Joins a gear motor's shaft to a plastic cap that drives a tumbler holder. Sizes run forward from the motor's mounting face.

- Shaft: 6.97 mm, ending at 10 in a 0.6 mm chamfer, with a flat 3 mm from its axis that starts at 2. A fixed 12 mm bush ends at 1.
- Cap: its hexagonal recess, 13.2 mm across flats, has its floor at 25.5 and its mouth at 23.5. An M4 x 10 screw comes through it on the axis and reaches 7.2 mm past the recess floor.
- Surroundings: a slot 19 mm wide, open at the top, from 0 to 9. Tools reach in only here. From 9 to 21 there is a 22 mm hole, centred 1 mm above the shaft.
- Loads: 0.5 N m in either direction, 100 N pushed toward the motor, 18 N sideways at the cap.
- It must not work loose in 24-hour runs at 3 rpm.
- 20,000 a year.

The cap's recess asks for a hexagon, so I start from 13 mm hexagon bar and the driving flats need no machining. Brass turns and taps quickly at this volume.

- **Length 24 mm:** from 0.5 mm off the bush to the recess floor.
- **Bore:** reamed to 7 mm for 8 mm, then a 6.8 mm hole to 8.5 mm, finished with a flat-bottomed drill. Its floor stops on the shaft's end, which keeps the coupling off the bush and carries the 100 N push.
- **Set screws:** two M3 holes, 4.5 mm from the end, so they lie inside the tool slot. They sit 120 degrees apart, each square to a flat. One screw bears on the shaft's flat and stops it turning. The 3 mm wall gives six threads.
- **Cap end:** M4 thread 9 mm deep in an 11.5 mm hole, more than the screw's 7.2 mm. 3 mm of solid brass stays between the tap drill's point and the bore's floor.
- **Thread lock:** on both set screws and the cap screw, so that they don't work loose. The cap screw's is a dry nylon patch, which leaves the plastic cap alone.
- **Ends:** chamfered at 30 degrees, to lead into the recess.

CAD program (OpenSCAD, mm):

```openscad
// Coupling. z = 0 is its motor end, 1.5 mm forward of the motor's mounting face; +z points to the cap.

$fn = 96;
eps = 0.01;

bush_l = 1;
bush_gap = 0.5;
shaft_l = 10;
hex_af = 13;
coupling_l = 24;  // chamfered like a nut
end_d = 12.6;
end_angle = 30;
bore_d = 7;  // H7 for the 7 mm motor shaft
bore_mouth_d = 8;
bore_drill_d = 6.8;
bore_drill_l = shaft_l - bush_l - bush_gap;  // the bore's floor stops on the shaft's end
bore_l = bore_drill_l - 0.5;
thread_mouth_d = 4.4;
thread_l = 9;
tap_drill_d = 3.3;
tap_drill_l = 11.5;
set_screw_d = 3;
set_screw_z = 4.5;
set_screw_angles = [0, 120];  // from the shaft's flat
cap_screw_d = 4;

drop = (hex_af - end_d / 2) * tan(end_angle);

module turned() {
    rotate_extrude()
        polygon([
            [0, 0], [end_d / 2, 0], [hex_af, drop],
            [hex_af, coupling_l - drop], [end_d / 2, coupling_l], [0, coupling_l]
        ]);
}

module hole(d, l) {
    translate([0, 0, -eps])
        cylinder(d = d, h = l + eps);
}

// 90 degree countersink
module csk_hole(d, mouth_d, l) {
    hole(d, l);
    translate([0, 0, -eps])
        cylinder(r1 = mouth_d / 2 + eps, r2 = 0, h = mouth_d / 2 + eps);
}

module set_screw_hole() {
    translate([0, 0, set_screw_z])
        rotate([-90, 0, 0])
            cylinder(d = set_screw_d, h = hex_af / 2 + eps);
}

module coupling() {
    difference() {
        intersection() {
            cylinder(d = hex_af / cos(30), h = coupling_l, $fn = 6);
            turned();
        }

        csk_hole(bore_d, bore_mouth_d, bore_l);
        hole(bore_drill_d, bore_drill_l);

        translate([0, 0, coupling_l])
            mirror([0, 0, 1]) {
                csk_hole(cap_screw_d, thread_mouth_d, thread_l);
                hole(tap_drill_d, tap_drill_l);
            }

        for (angle = set_screw_angles)
            rotate([0, 0, angle])
                set_screw_hole();
    }
}

coupling();
```
